Each rotor of a small toy quadcopter is driven through one pair of spur gears, and we need the large wheel, 800,000 a year. Take z = 0 at the wheel's lower face, which rests on the 4 mm head of the rotor shaft. The shaft's seat is 2.7 across and 4.2 long, with a knurl that rises 0.1 more. A washer 4.5 across bears on the wheel's upper face at z 4.6. The nylon pinion has 9 teeth of module 0.4 and 20°, a profile shift of +0.45, and spans z −0.2 to 3.8, with its axis 12.8 away. The shaft can float 0.3 along its axis. The housing leaves a radius of 11.6 free. The wheel turns at up to 5,500 rpm, carries 0.54 N of lift to the washer, and sees 25 mN·m when a blade is caught. It runs dry, in open air.

The axis distance fixes the tooth count: 2 × 12.8 / 0.4 = 64, less the pinion's 9, is 55. A shift of −0.45 balances the pinion's and keeps that distance. I thin the teeth by 0.12 for backlash.

Acetal runs well dry against nylon and moulds cleanly at this size. Teeth and bore lie in one half of the mould, so they run true.

At stall the tooth force is 25 / 11 = 2.3 N, so a 2 mm face is enough; it stays within the pinion's width over the whole float. The web is 1.0 thick with six 4.8 holes to save mass. The hub, 4.8 across and 4.6 long, passes the lift from the shaft's head to the washer. Its bore is 2.65, so it is tight on the seat before the knurl bites.

The part in CadQuery (millimetres):

```python
"""Main gear."""

from math import acos, cos, degrees, pi, radians, sin, tan
import cadquery as cq

MODULE = 0.4
WHEEL_TEETH = 55
SHIFT = 0.45
BACKLASH = 0.12
DEDENDUM = 1.4
WHEEL_HUB_L = 4.6
WHEEL_HUB_D = 4.8
WHEEL_RIM_Z = 1.2
WHEEL_W = 2
WHEEL_RIM_R, WHEEL_HOLE_R, WHEEL_HOLE_D = MODULE * WHEEL_TEETH / 2 - 1.9, 5.9, 4.8
SHAFT_SEAT_D = 2.7
KNURL_PRESS = 0.05  # before the knurl, which rises 0.1 more


def polar(r, angle):
    return r * cos(radians(angle)), r * sin(radians(angle))


def gear_outline(plane, teeth, shift, addendum, thinner):
    """Involute teeth of 20 degrees, the first on +x."""
    alpha, pitch = radians(20), MODULE * teeth / 2
    base, root, tip = pitch * cos(alpha), pitch + MODULE * (shift - DEDENDUM), pitch + MODULE * (shift + addendum)
    middle = (base + tip) / 2

    def involute(a):
        return tan(a) - a

    def half(r):
        return degrees((MODULE * (pi / 2 + 2 * shift * tan(alpha)) - thinner) / (2 * pitch) + involute(alpha) - involute(acos(min(base / r, 1))))

    def at(r, side, tooth):
        return polar(r, 360 * tooth / teeth + side * half(r))

    outline = plane.moveTo(*at(root, -1, 0))
    for k in range(teeth):
        if k:
            outline = outline.lineTo(*at(root, -1, k))
        outline = (
            outline.lineTo(*at(base, -1, k))
            .threePointArc(at(middle, -1, k), at(tip, -1, k))
            .lineTo(*at(tip, 1, k))
            .threePointArc(at(middle, 1, k), at(base, 1, k))
            .lineTo(*at(root, 1, k))
        )
    return outline.close()


gear = gear_outline(cq.Workplane("XY", origin=(0, 0, WHEEL_RIM_Z)), WHEEL_TEETH, -SHIFT, 1, BACKLASH).extrude(WHEEL_W)

# a recess on each side of the web, opening outwards by 5 degrees
for s in (1, -1):
    recess = cq.Solid.makeCone(
        WHEEL_RIM_R,
        WHEEL_RIM_R + 1.5 * tan(radians(5)),
        1.5,
        cq.Vector(0, 0, WHEEL_RIM_Z + WHEEL_W / 2 + s * 0.5),
        cq.Vector(0, 0, s),
    )
    gear = gear.cut(cq.Workplane(obj=recess))

gear = gear.union(cq.Workplane("XY").circle(WHEEL_HUB_D / 2).extrude(WHEEL_HUB_L))
gear = (
    gear.faces("<Z").workplane(origin=(0, 0, 0))
    .polarArray(WHEEL_HOLE_R, 0, 360, 6)
    .hole(WHEEL_HOLE_D)
)

# the shaft's bore, with a lead-in of 0.3 at the bottom
bore_d = SHAFT_SEAT_D - KNURL_PRESS
gear = gear.faces("<Z").workplane(origin=(0, 0, 0)).cskHole(bore_d, bore_d + 2 * 0.3, 90)

result = gear
```
